A small underwater vehicle carries an acoustic locator beacon in its flooded nose. This part holds the beacon against the flat front bulkhead.

- Beacon: a cylinder 33 mm in diameter and 100 mm long, 190 g. It lies athwartships and touches the bulkhead. Its axis is 28 mm above the hull's axis.
- The bulkhead has two M4 threads, 6.2 mm deep, 26 mm above and below the beacon's axis, at mid-length. M4 x 12 cap screws are used.
- Water must reach the beacon so that it can be heard.
- The beacon must not slide out in any direction under a 10 g knock.
- Free radius about the hull's axis: 84 mm at 7 mm from the bulkhead, 76 mm at 37 mm.
- Seawater, 50 a year.

A knock of 10 g on 190 g is only 19 N, so enclosure matters more than strength. I print the cradle in PA12: it does not corrode, and a closed-ended trough with windows needs no tool at 50 a year.

The trough is 33.6 mm wide and 100.6 mm long, which leaves 0.3 mm all round for printed surfaces. Its side walls are 3.7 mm and its ends 2.7 mm. The bulkhead closes the open side, so the beacon needs no clip of its own.

Two windows, each 33 mm long, open the trough from 11 mm above the bulkhead. A middle band and two end bands remain to hold the beacon down.

The feet are 7 mm thick. An M4 x 12 screw then enters the bulkhead by 5 mm and cannot bottom in the 6.2 mm thread. At 26 mm from the axis, the 7 mm screw heads clear the trough's wall by 2 mm.

The model, in build123d:

```python
"""Beacon cradle."""

from functools import cache
from build123d import *

PRINT_PLAY = 0.3
BEACON_D = 33
BEACON_L = 100
BEACON_SCREW = 26
BEACON_FOOT = 7
CLEAR = {3: 3.4, 4: 4.5, 5: 5.5}
DOWN = (Align.CENTER, Align.CENTER, Align.MAX)
CUT = Mode.SUBTRACT


def drill(d, depth):
    Cylinder(d / 2, depth, align=DOWN, mode=CUT)


@cache
def make_beacon_cradle():
    """Shuts the beacon in against the bulkhead; two windows let the water to it.

    The origin lies in the bulkhead's face, midway between the screws, 28 mm above the hull's axis.
    x runs along the beacon, y points up and z forward, away from the bulkhead.
    """
    with BuildPart() as cradle:
        with BuildSketch(Plane.YZ):
            with Locations((0, BEACON_D / 2)):
                Circle(BEACON_D / 2 + 4)
            Rectangle(BEACON_D + 8, BEACON_D / 2, align=(Align.CENTER, Align.MIN))
            Rectangle(2 * BEACON_SCREW + 14, BEACON_FOOT, align=(Align.CENTER, Align.MIN))
            Rectangle(2 * BEACON_D, BEACON_D, align=(Align.CENTER, Align.MAX), mode=CUT)
        extrude(amount=BEACON_L / 2 + 3, both=True)
        with BuildSketch(Plane.YZ):
            SlotCenterPoint((0, 0), (0, BEACON_D / 2), BEACON_D + 2 * PRINT_PLAY)
        extrude(amount=BEACON_L / 2 + PRINT_PLAY, both=True, mode=CUT)
        with BuildSketch(Plane.XY.offset(BEACON_D / 3)):
            with GridLocations(BEACON_L / 2, 0, 2, 1):
                Rectangle(BEACON_L / 3, 2 * BEACON_D)
        extrude(amount=BEACON_D, mode=CUT)
        with Locations([(0, y, BEACON_FOOT) for y in (-BEACON_SCREW, BEACON_SCREW)]):
            drill(CLEAR[4], BEACON_FOOT)
    return cradle.part


result = make_beacon_cradle()
```
